We need the upper shell of the robot's head, in white, with no screws in sight.

Take x forward from the neck's centre line and z up. The lower shell's rim crosses z = 74 at x = 0 and falls 3.3 degrees toward the face. It reaches 121 mm ahead, 248 mm behind and 140 mm to each side. The dark visor on its front rises to z = 111 in the middle, and its upper edge should disappear behind this part.

Three posts with M4 threads end at z = 159.5, at (-75, 0) and (28, ±56). A loose silver cap covers the top. It brings two 7.5 mm pegs at (-39, 0) and (9, 0), which reach 6 mm below z = 162, and a magnet that meets a 10 x 3 mm disc bonded on this part at (-15, 0). A separate soffit, bonded inside this part's rim, closes the gap between this part and the lower shell from below.

The shell is wiped daily and lifts off for service. 150 a year.

The silver cap gives a place to hide everything, so I cut the top off flat at z = 162. The flat is about 215 x 192 mm and carries the three 4.5 mm screw holes, two 8 mm peg holes and the bonded magnet. All of them vanish under the cap.

The shell is vacuum formed from 2.5 mm ABS, which brings the inside of the flat exactly onto the posts. It narrows all the way from 304 mm wide at the rim to the flat, so it leaves its tool freely.

At the rim it stands about 12 mm outside the lower shell on each side. That overhang hides the joint from above and forgives small errors between two formed parts. Both rims end in the same plane, so a gap stays open below, 9.5 mm wide at the sides and about 20 mm behind. The soffit closes it. The rim follows the lower shell's 3.3 degree slope. In front the router cuts an arch that rises about 36 mm over the rim. Its edge ends roughly 10 mm below the visor's top, so the visor seems to run up behind it.

CAD program (build123d, mm):

```python
"""Crown. The origin lies in the rim's plane, at the brief's (0, 0, 74); z stands square to the rim, so it tips 3.3 degrees forward."""

import math
from functools import cache
from build123d import *

SIDES = (-1, 1)  # behind, ahead
CLEAR = {3: 3.4, 4: 4.5, 5: 5.5, 6: 6.6}  # clearance holes
HEAD_WALL = 2.5
RIM_Z, RIM_TILT, CROWN_TOP, CHIN_FLOOR = 74, 3.3, 162, -53
RIM = Location((0, 0, RIM_Z), (0, RIM_TILT, 0))
CROWN_ROWS = [(44, -284, 151, 154, (1.9, 2.9)), (74, -270, 149, 152, (1.9, 2.9)), (96, -246, 146, 149, (1.9, 2.9)), (120, -212, 137, 140, (1.9, 2.8)), (143, -172, 117, 122, (1.9, 2.6)),
              (162, -128, 87, 96, (2, 2.4)), (175, -86, 52, 65, (2, 2.2)), (182, -48, 20, 34, 2), (184, -22, -6, 8, 2)]
CHIN_ROWS = [(-62, -52, 52, 52, 2), (-53, -77, 76, 74, (2, 2.2)), (-37, -110, 96, 98, (2, 2.4)), (-15, -147, 109, 117, (2, 2.7)), (13, -188, 114, 130, (1.95, 2.9)), (45, -224, 118, 137, (1.9, 3)),
             (74, -248, 121, 140, (1.9, 3)), (100, -260, 124, 142, (1.9, 3)), (126, -266, 127, 144, (1.9, 3))]
BROW_LINE = [(-150, -10, 0), (150, -10, 0), (150, -8, 0), (0, 62, 250), (-150, -8, 0)]  # y, z over the rim
CROWN_POSTS = [(-75, 0), (28, -56), (28, 56)]
CREST_X = -15
CREST_PEG = 8
CREST_PITCH = 48


def rounded(line, closed=True):
    """A run of lines with its corners rounded: (x, y, radius) each."""
    spots, path = [Vector(*c[:2]) for c in line], []
    for k, here in enumerate(spots):
        radius = line[k][2]
        if not radius:
            path.append([here])
            continue
        a, b = (spots[k - 1] - here).normalized(), (spots[(k + 1) % len(spots)] - here).normalized()
        half = math.acos(a.dot(b)) / 2
        path.append([here + a * (radius / math.tan(half)), here + (a + b).normalized() * (radius / math.sin(half) - radius), here + b * (radius / math.tan(half))])
    edges = []
    for here, after in zip(path, path[1:] + path[:1] * closed):
        if len(here) == 3:
            edges.append(Edge.make_three_point_arc(*here))
        edges.append(Edge.make_line(here[-1], after[0]))
    return Wire(edges)


def shape(line, grow=0):
    """The flat face inside such a run, grown or shrunk all round."""
    wire = rounded(line)
    face = Face(wire.offset_2d(grow, Kind.INTERSECTION) if grow else wire)
    return face if face.normal_at().Z > 0 else -face


def ring(points):
    return Wire([Edge.make_spline(points, periodic=True, parameters=list(range(len(points) + 1)))])


def plan(rear, front, half, full, widest=None, count=40):
    """Points round an oval that is widest at that x; full may differ (behind, ahead)."""
    widest, points = (rear + front) / 2 if widest is None else widest, []
    for k in range(count):
        c, s = math.cos(2 * math.pi * k / count), math.sin(2 * math.pi * k / count)
        n = full[c > 0] if isinstance(full, tuple) else full
        r = (abs(c) ** n + abs(s) ** n) ** (-1 / n)
        points.append((widest + r * c * (front - widest if c > 0 else widest - rear), r * s * half))
    return points


def skin(levels, depth=0, steps=16):
    """A smooth solid through levels of points that rise one above the other, or the solid that far under its surface (above it, if negative)."""
    count, run, rings = len(levels[0]), [0], []
    for low, high in zip(levels, levels[1:]):
        run.append(run[-1] + sum(map(math.dist, low, high)) / count)
    ribs = [Edge.make_spline([level[k] for level in levels], parameters=run).geom_adaptor() for k in range(count)]
    for i in range(steps + 1):
        at = run[-1] * i / steps
        points = [Vector(rib.Value(at)) for rib in ribs]
        round_ways = [(points[(k + 1) % count] - points[k - 1]) * 8 - (points[(k + 2) % count] - points[k - 2]) for k in range(count)]
        points = [p - way.cross(Vector(rib.DN(at, 1))).normalized() * depth for p, way, rib in zip(points, round_ways, ribs)]
        if i in (0, steps):  # flat ends
            points = [Vector(p.X, p.Y, sum(q.Z for q in points) / count) for p in points]
        rings.append(ring(points))
    return Solid.make_loft(rings)


def slab(z0, z1):
    return Solid.make_box(2000, 2000, z1 - z0, Plane((-1000, -1000, z0)))


def along(face, x0, x1):
    """A front view (y, z) drawn out from x0 to x1."""
    return Solid.extrude(Plane.YZ.offset(x0) * face, (x1 - x0, 0, 0))


@cache
def head_skin(name, depth=0):
    """The levels near the rim lean with it."""
    rows, levels = {"crown": CROWN_ROWS, "chin": CHIN_ROWS}[name], []
    for z, rear, front, half, full in rows:
        lean = math.tan(math.radians(RIM_TILT)) * max(0, 1 - abs(z - RIM_Z) / (CROWN_TOP - RIM_Z if z > RIM_Z else RIM_Z - CHIN_FLOOR))
        lean *= z not in (rows[0][0], rows[-1][0])
        levels.append([(x, y, z - x * lean) for x, y in plan(rear, front, half, full, min(0, front - half) if z > CROWN_TOP - 5 else 0, 48)])
    return skin(levels, depth, 18)


def bores(d, points, plane=Plane.XY, reach=40):
    """Cutters for through holes at points of a plane."""
    return [plane * Solid.make_cylinder(d / 2, 2 * reach, Plane((*p, -reach))) for p in points]


@cache
def head_body(name, depth=0):
    levels = slab(0, CROWN_TOP - depth) if name == "crown" else slab(CHIN_FLOOR + depth, 200)
    return (RIM.inverse() * (head_skin(name, depth) & levels)).solid()


CROWN_FLAT = Plane(RIM.inverse() * Pos(0, 0, CROWN_TOP))
CREST_PEGS = [(CREST_X + s * CREST_PITCH / 2, 0) for s in SIDES]

with BuildPart() as crown:
    add(head_body("crown"))
    add(head_body("crown", HEAD_WALL), mode=Mode.SUBTRACT)
    split(bisect_by=Plane.XY)
    add(along(shape(BROW_LINE), 20, 200), mode=Mode.SUBTRACT)
    add(bores(CLEAR[4], CROWN_POSTS, CROWN_FLAT, 6) + bores(CREST_PEG, CREST_PEGS, CROWN_FLAT, 6), mode=Mode.SUBTRACT)  # under the crest

result = crown.part
```
